- Holds one hinge pin of a service door in a steel frame. One plate sits at the door's foot, one at its head.
- Datum: the upright corner where a post's side meets the front face of a rail. x runs away from the post, y forward.
- Pin: 5 mm diameter, 12 long, fixed in the plate at x 16, y 21. The door turns on it, with a 5.2 mm hole in its edge.
- The door's outer face lies at y 30.
- Height: 5 mm between the rail's outer face and the door's edge; at the foot this includes a 1 mm washer.
- The door weighs about 8 kg, is 675 high, and has its centre 417 from the pins. It opens 125 degrees.
- Post and rail are S235 tube with corners of 4 mm radius, painted as one frame.
- 48 a year.

The 5 mm gap less the washer leaves 4 mm, so the part is a flat plate of that thickness. At 30 x 30 mm it fills the corner from rail to door face. Being flat, the same piece serves at top and bottom.

S235 welds to the rail and is painted with the frame, so there are no screws to work loose under the door. The plate lies flush with the rail's outer face, so its 4 mm edge faces the rail's rounded corner and touches it only along the side toward the door. It is therefore welded on both sides: the groove outside is filled and ground flush, and a 3 mm fillet runs along the rail on the door's side. The door's rear corner, 12 mm beside the pin and 11 mm behind it, swings at a radius of 16.3 mm. It stays 4.7 mm off the rail and clears the fillet.

The lower plate carries the door's weight 21 mm out from its weld: 78 N x 21 mm over 30 x 4 mm gives about 20 MPa. The door also pulls sideways at the pins with 78 x 417 / 675 = 48 N, which acts in the plane of the plate and hardly strains it.

A laser cuts the outline, but its hole would be too rough to grip a pin. The hole is therefore reamed to 4.98 mm, and the 5 mm pin is pressed in. 8 mm of it stands out for the washer and the door.

CAD program (OpenSCAD, mm):

```openscad
// Pivot plate. The origin lies on the pin's axis, at x 16, y 21 from the brief's datum.
// x runs away from the post, as in the brief, but y runs back toward the rail.

$fn = 96;

LIGHT_PRESS = 0.02;
PORT_PANEL_D = 30;
eps = 0.01;

module block(xs, ys, zs) {
    translate([xs[0], ys[0], zs[0]])
        cube([xs[1] - xs[0], ys[1] - ys[0], zs[1] - zs[0]]);
}

module bore(d, z0, z1) {
    translate([0, 0, z0 - eps])
        cylinder(d = d, h = z1 - z0 + 2 * eps);
}

difference() {
    block([-16, 14], [-9, PORT_PANEL_D - 9], [0, 4]);
    bore(5 - LIGHT_PRESS, 0, 4);
}
```
